Two seats stand side by side in the open cabin of a display drone, seen from the front and through the side windows. Ten are needed a year.

- Datum: the centre of the mounting, on its top face. The mounting is a plinth 9 mm wide and 44 mm long, front to back.
- Two pegs stand on it, 5 mm in diameter and 3.5 mm high, 14 mm before and behind the datum.
- The neighbouring seat's centre is 71 mm away.
- On the other side is the cabin's wall. Level with the datum it is 35.3 mm away, and 34.5 mm at a point 27 mm farther back. It leans outward by 0.7 mm for each millimetre of height.
- The ceiling is 142 mm above the datum.
- A separate headrest stands on two steel pins, 3 mm in diameter and 16 mm long, set 20 mm apart in the top of the backrest, with 3.6 mm showing.
- A lap belt with a buckle should be visible.
- There is no load beyond handling. The seat is glued in.

Nothing loads the seat, so its look and clean printing decide the shape. It is one PLA piece, printed upright on the rim of its cushion. Two places need support, which breaks out from the hidden sides: the cushion's roof, 28 mm wide on each side of its rib, and the ledge over the back's hollow, 63 mm wide. At 69 mm wide it leaves 2 mm to its neighbour. With square edges its lower rear corner would touch the cabin's wall, so the lower edge of each side has a 1 mm chamfer. Over that height the wall leans outward by 0.7 mm, and this is the gap there. The chamfer prints without support, and leaves 1 mm of the rim's 2 mm on the bed.

The back is 89 mm long and reclines by 17°. Round bolsters of 10 mm frame it, and the belt and buckle are raised on its face, so that they can be picked out in paint. Back and cushion are both 8 mm thick and hollowed from the hidden sides down to a 1.4 mm skin. A 9 mm rib is left under the cushion where it rests on the plinth.

The front peg enters a round hole and fixes the position. The rear one enters a slot 1 mm longer, which only aims the seat, so a small error in the pegs' spacing does no harm. The holes for the headrest's pins are 6.2 mm deep and drilled to size.

The model, in FreeCAD:

```python
"""Seat."""

import FreeCAD as App
import Part
from FreeCAD import Vector

LEAD_IN = 0.4
PLAY = 0.3
SLIP = 0.1
SKIN = 1.4
PLINTH = (9, 44)
SEAT_WIDTH = 69
SEAT_CHAMFER = 1
SEAT_PEGS, PEG_D, PEG_L, PEG_SLOT = [-14, 14], 5, 3.5, 1
SEAT_FRONT, SEAT_CUSHION, SEAT_HEEL, SEAT_RECLINE, SEAT_BACK, SEAT_T, BOLSTER = -30, 8, 19, 17, 89, 8, 10
BELT_AT, BELT_WIDTH, BELT_T, BUCKLE_AT, BUCKLE, BUCKLE_T = 12, 15, 6.5, (3.8, 15), (6.6, 13), 9
HEADREST_GAP = 3.6
HEADREST_POSTS = 20
HEADREST_POST_D = 3
HEADREST_POST_L = 16
POST_HOLE = (HEADREST_POST_L - HEADREST_GAP) / 2

X, Y, Z = Vector(1, 0, 0), Vector(0, 1, 0), Vector(0, 0, 1)


def mirrored(points):
    """A half outline at +X, top to bottom, closed by its mirror image."""
    return [*points, *((-x, y) for x, y in reversed(points))]


def prism(outline, start, length):
    """An outline in X and Z, extruded along Y."""
    points = [Vector(x, start, z) for x, z in outline]
    return Part.Face(Part.makePolygon(points + points[:1])).extrude(Y * length)


def upright(shape):
    """The edges of a box that run along Z."""
    return [e for e in shape.Edges if e.BoundBox.ZLength > 1]


def rounded_box(width, length, height, centre, radius):
    """A box with rounded upright edges, from the centre of its base."""
    box = Part.makeBox(width, length, height, centre - Vector(width / 2, length / 2, 0))
    return box.makeFillet(radius, upright(box))


def socket(at, way, d, depth, angle=360):
    """A round hole with a lead-in."""
    hole = Part.makeCylinder(d / 2, depth, at, way, angle)
    return hole.fuse(Part.makeCone(d / 2 + LEAD_IN, d / 2, LEAD_IN, at, way, angle))


BACKREST = App.Placement(Vector(0, SEAT_HEEL, 0), App.Rotation(X, 90 - SEAT_RECLINE))  # Y runs up the back, Z toward the sitter

back = Part.makeBox(SEAT_WIDTH, SEAT_BACK, SEAT_T, Vector(-SEAT_WIDTH / 2, 0, -SEAT_T))
back = back.makeFillet(2, [e for e in upright(back) if e.CenterOfMass.y > SEAT_BACK / 2])
# side bolsters, and the lap belt with its buckle
extras = []
for s in (1, -1):
    extras.append(Part.makeCylinder(BOLSTER / 2, SEAT_BACK - 4, Vector(s * (SEAT_WIDTH - BOLSTER - 1) / 2, 3, 0), Y))
extras.append(Part.makeBox(SEAT_WIDTH - 2, BELT_WIDTH, BELT_T, Vector(-(SEAT_WIDTH - 2) / 2, BELT_AT - BELT_WIDTH / 2, 0)))
for x, y in mirrored([BUCKLE_AT]):
    extras.append(rounded_box(*BUCKLE, BUCKLE_T, Vector(x, y, 0), 2))
back = back.multiFuse(extras).removeSplitter()
back.Placement = BACKREST

# cushion
cushion = Part.makeBox(SEAT_WIDTH, SEAT_HEEL + SEAT_T - SEAT_FRONT, SEAT_CUSHION, Vector(-SEAT_WIDTH / 2, SEAT_FRONT, 0))
cushion = cushion.makeFillet(8, [e for e in upright(cushion) if e.CenterOfMass.y < 0])
seat = back.fuse(cushion).removeSplitter()

# the lower edge of each side is chamfered, clear of the cabin's wall
floor = SEAT_WIDTH / 2 - SEAT_CHAMFER
seat = seat.common(prism(mirrored([(floor + SEAT_BACK, SEAT_BACK), (floor, 0)]), -SEAT_BACK, 2 * SEAT_BACK))

# back and cushion are hollowed from behind and from below
hollow = rounded_box(SEAT_WIDTH - 6, SEAT_BACK - 2 * POST_HOLE - 6, SEAT_T - SKIN, Vector(0, SEAT_BACK / 2 + 1, -SEAT_T), 3)
hollow.Placement = BACKREST.multiply(hollow.Placement)
seat = seat.cut(hollow)
hollow = rounded_box(SEAT_WIDTH - 4, SEAT_HEEL - SEAT_FRONT, SEAT_CUSHION - SKIN, Vector(0, (SEAT_FRONT + SEAT_HEEL) / 2 + 2, 0), 6)
rib = Part.makeBox(PLINTH[0], 2 * SEAT_WIDTH, SEAT_CUSHION, Vector(-PLINTH[0] / 2, -SEAT_WIDTH, 0))
seat = seat.cut(hollow.cut(rib))

# the front peg locates the seat, and the rear one aims it in a slot
seat = seat.cut(socket(Vector(0, SEAT_PEGS[0], 0), Z, PEG_D + PLAY, PEG_L + 1))
r = (PEG_D + PLAY) / 2
slot = prism(mirrored([(r, PEG_L + 1), (r, LEAD_IN), (r + LEAD_IN, 0)]), SEAT_PEGS[1] - PEG_SLOT / 2, PEG_SLOT)
end = socket(Vector(0, SEAT_PEGS[1] + PEG_SLOT / 2, 0), Z, PEG_D + PLAY, PEG_L + 1, 180)
slot = slot.multiFuse([end, end.rotated(Vector(0, SEAT_PEGS[1], 0), Z, 180)]).removeSplitter()
seat = seat.cut(slot)
for s in (1, -1):
    hole = socket(Vector(s * HEADREST_POSTS / 2, SEAT_BACK, -SEAT_T / 2), -Y, HEADREST_POST_D + 2 * SLIP, POST_HOLE)
    hole.Placement = BACKREST
    seat = seat.cut(hole)

result = seat.removeSplitter()
Part.show(result)
```
